This part carries a robot's spinning laser head and its motor. Datum: the head's axis, level with the tops of four M3 posts at (±28, 28) and (±20, -42), y to the rear.

The head runs in a 30 x 37 x 4 ball bearing whose underside is 0.5 up. Its outer ring is 34.6 inside, and nothing fixed may touch the inner one. A retainer clamps it from below with three 2.2 mm screws on a 42.6 circle. The rotor, 69 across, starts 6.7 up.

The belt motor hangs at (0, -44): a 32 mm can with its face 1.2 up, a 6.2 boss, and M2 threads 24 apart along x. A circuit board hangs with its top 5.4 below datum and holes at (±22, ±16.5).

The belt pulls with about 2 N. Lifted by the head or stood on it, the robot loads the bearing with 10 N. Ten a year.

All the seats belong in one piece, so that bearing and motor keep their 44 mm. At ten a year a nylon powder print makes this ribbed shape without a mould. A print does not hold a bearing fit, so the 37 mm seat is bored afterwards.

The rotor limits the height to 6, which leaves 0.7 of air. The frame is a tray, open below, with 2 mm skin, rim and cross ribs, and solid bosses at the posts, motor and bearing.

The seat is 3.9 deep, so the 4 mm bearing stands 0.1 proud and the retainer really clamps it. The shoulder above, 1.5 thick, is bored 35.2 and touches only the outer ring.

The motor sits in a 1.2 recess under 4.8 of solid nylon. Its screw heads are sunk 1.3, to stay low under the belt. Four 6 mm pillars reach down to the circuit board and take thread-forming screws.

The model, in FreeCAD:

```python
"""Lidar frame. A tray, open below, with the seats of bearing and motor."""

import math
import FreeCAD as App
import Part
from FreeCAD import Vector

SIDES = (1, -1)  # left, right
LEAD_IN = 0.4
M3_CLEAR = 3.4
M2_CLEAR = 2.4
PILOT_22 = 1.7
BOARD_T = 1.6
LIDAR_HOLES = [(s * 28, 28) for s in SIDES] + [(s * 20, -42) for s in SIDES]
FRAME_H, FRAME_WALL = 6, 2
FRAME_REAR, FRAME_CORNER, FRAME_CORNER_R = 35, 31.8, 4.5
FRAME_FLANK = ((34.5, 0), (25.5, -40), (10, -58))
POST_BOSS_D, POST_SINK_D, POST_SINK = 8, 6, 0.6
SPIN_MOTOR_Y = -44
SPIN_MOTOR_D = 32
SPIN_MOTOR_SEAT = 1.2
SPIN_BOSS_D = 6.2
SPIN_HOLES = 24
SPIN_SINK = 1.3
BEARING_D = 37
BEARING_W = 4
BEARING_AT = 0.5
SHOULDER_BORE, BEARING_BOSS_D = 35.2, 49
BEARING_PROUD = 0.1  # the outer ring stands so far out of its seat, so that the retainer clamps it
RETAINER_R = 21.3
RETAINER_SCREWS = 3
BASE_DROP = 7  # from the frame's underside to the board's
BASE_HOLES = [(sx * 22, sy * 16.5) for sx in SIDES for sy in SIDES]
BASE_BOSS_D = 6


def polar(r, angle):
    return r * math.cos(math.radians(angle)), r * math.sin(math.radians(angle))


def circle_of(r, count, start=0):
    return [polar(r, start + k * 360 / count) for k in range(count)]


def on_plane(points, z):
    return [Vector(x, y, z) for x, y in points]


def cylinders(r, h, points):
    return [Part.makeCylinder(r, h, p) for p in points]


def through_holes(r, points):
    return cylinders(r, FRAME_H + 2, on_plane(points, -1))


RETAINER_HOLES = circle_of(RETAINER_R, RETAINER_SCREWS, 90)
SPIN_MOTOR_HOLES = [(s * SPIN_HOLES / 2, SPIN_MOTOR_Y) for s in SIDES]


def tangent_arc(start, end, tangent):
    chord = end - start
    half = chord.Length / 2
    chord.normalize()
    middle = start + (tangent + chord) * (half / (1 + tangent.dot(chord)))
    return Part.Arc(start, middle, end).toShape()


def frame_outline():
    waist, cheek, nose = on_plane(FRAME_FLANK, 0)
    corner = Vector(FRAME_CORNER, FRAME_CORNER, 0)
    rear_middle = Vector(0, FRAME_REAR, 0)
    rear = Part.Circle(Vector(-FRAME_CORNER, FRAME_CORNER, 0), rear_middle, corner)
    side = Part.Circle(corner, waist, cheek)

    # the rounded corner touches the rear and the flank from inside
    r_rear = rear.Radius - FRAME_CORNER_R
    r_side = side.Radius - FRAME_CORNER_R
    axis = side.Center - rear.Center
    distance = axis.Length
    axis.normalize()
    along = (r_rear**2 - r_side**2 + distance**2) / (2 * distance)
    across = math.sqrt(r_rear**2 - along**2)
    centre = rear.Center + axis * along + axis.cross(Vector(0, 0, 1)) * across
    to_rear = (centre - rear.Center).normalize()
    to_side = (centre - side.Center).normalize()
    to_middle = (to_rear + to_side).normalize()
    rear_end = centre + to_rear * FRAME_CORNER_R
    side_start = centre + to_side * FRAME_CORNER_R

    back = Part.Arc(Vector(-rear_end.x, rear_end.y, 0), rear_middle, rear_end).toShape()
    bend = Part.Arc(rear_end, centre + to_middle * FRAME_CORNER_R, side_start).toShape()
    flank = Part.Arc(side_start, waist, cheek).toShape()
    taper = tangent_arc(cheek, nose, flank.tangentAt(flank.LastParameter))
    front = tangent_arc(nose, Vector(-nose.x, nose.y, 0), taper.tangentAt(taper.LastParameter))
    right = [bend, flank, taper]
    left = [e.mirror(Vector(0, 0, 0), Vector(1, 0, 0)) for e in reversed(right)]
    return Part.Wire([back] + right + [front] + left)


outline = frame_outline()
room = Part.Face(outline.makeOffset2D(-FRAME_WALL))
motor_at = Vector(0, SPIN_MOTOR_Y, 0)

frame = Part.Face(outline).extrude(Vector(0, 0, FRAME_H))
top_edges = [e for e in frame.Edges if e.BoundBox.ZMin > FRAME_H - 0.01]
frame = frame.makeChamfer(LEAD_IN, top_edges)

depth = FRAME_H - FRAME_WALL
pocket = room.extrude(Vector(0, 0, depth)).cut(
    [
        Part.makeCylinder(BEARING_BOSS_D / 2, depth),
        Part.makeCylinder(SPIN_MOTOR_D / 2 + FRAME_WALL, depth, motor_at),
        Part.makeBox(FRAME_WALL, -2 * SPIN_MOTOR_Y, depth, Vector(-FRAME_WALL / 2, SPIN_MOTOR_Y, 0)),
        Part.makeBox(2 * FRAME_REAR, FRAME_WALL, depth, Vector(-FRAME_REAR, -FRAME_WALL / 2, 0)),
    ]
    + cylinders(POST_BOSS_D / 2, depth, on_plane(LIDAR_HOLES, 0))
)
frame = frame.cut(pocket)

motor_seat = Part.makeCylinder(SPIN_MOTOR_D / 2 + 0.3, SPIN_MOTOR_SEAT, motor_at).fuse(
    Part.makeBox(
        SPIN_MOTOR_D - 4,
        SPIN_MOTOR_D,
        SPIN_MOTOR_SEAT,
        Vector(-(SPIN_MOTOR_D - 4) / 2, SPIN_MOTOR_Y - SPIN_MOTOR_D, 0),
    )
)
frame = frame.cut(motor_seat)
frame = frame.cut(Part.makeCylinder(BEARING_BOSS_D / 2 + 0.5, BEARING_AT + BEARING_PROUD))

base_points = on_plane(BASE_HOLES, BOARD_T - BASE_DROP)
frame = frame.fuse(cylinders(BASE_BOSS_D / 2, BASE_DROP - BOARD_T + FRAME_H - FRAME_WALL, base_points))
frame = frame.removeSplitter()
frame = frame.cut(cylinders(PILOT_22 / 2, 9.5, base_points))

# seat of the 6706 bearing, H7
seat_at = Vector(0, 0, BEARING_AT + BEARING_PROUD)
frame = frame.cut(Part.makeCylinder(BEARING_D / 2, BEARING_W - BEARING_PROUD, seat_at))
frame = frame.cut(Part.makeCone(BEARING_D / 2 + LEAD_IN, BEARING_D / 2, LEAD_IN, seat_at))

frame = frame.cut(through_holes(SHOULDER_BORE / 2, [(0, 0)]))
frame = frame.cut(through_holes(PILOT_22 / 2, RETAINER_HOLES))
frame = frame.cut(through_holes(SPIN_BOSS_D / 2 + 0.15, [(0, SPIN_MOTOR_Y)]))
frame = frame.cut(through_holes(M2_CLEAR / 2, SPIN_MOTOR_HOLES))
frame = frame.cut(cylinders(2.25, SPIN_SINK + 1, on_plane(SPIN_MOTOR_HOLES, FRAME_H - SPIN_SINK)))
frame = frame.cut(through_holes(M3_CLEAR / 2, LIDAR_HOLES))
frame = frame.cut(cylinders(POST_SINK_D / 2, POST_SINK + 1, on_plane(LIDAR_HOLES, FRAME_H - POST_SINK)))

result = frame.removeSplitter()
Part.show(result)
```
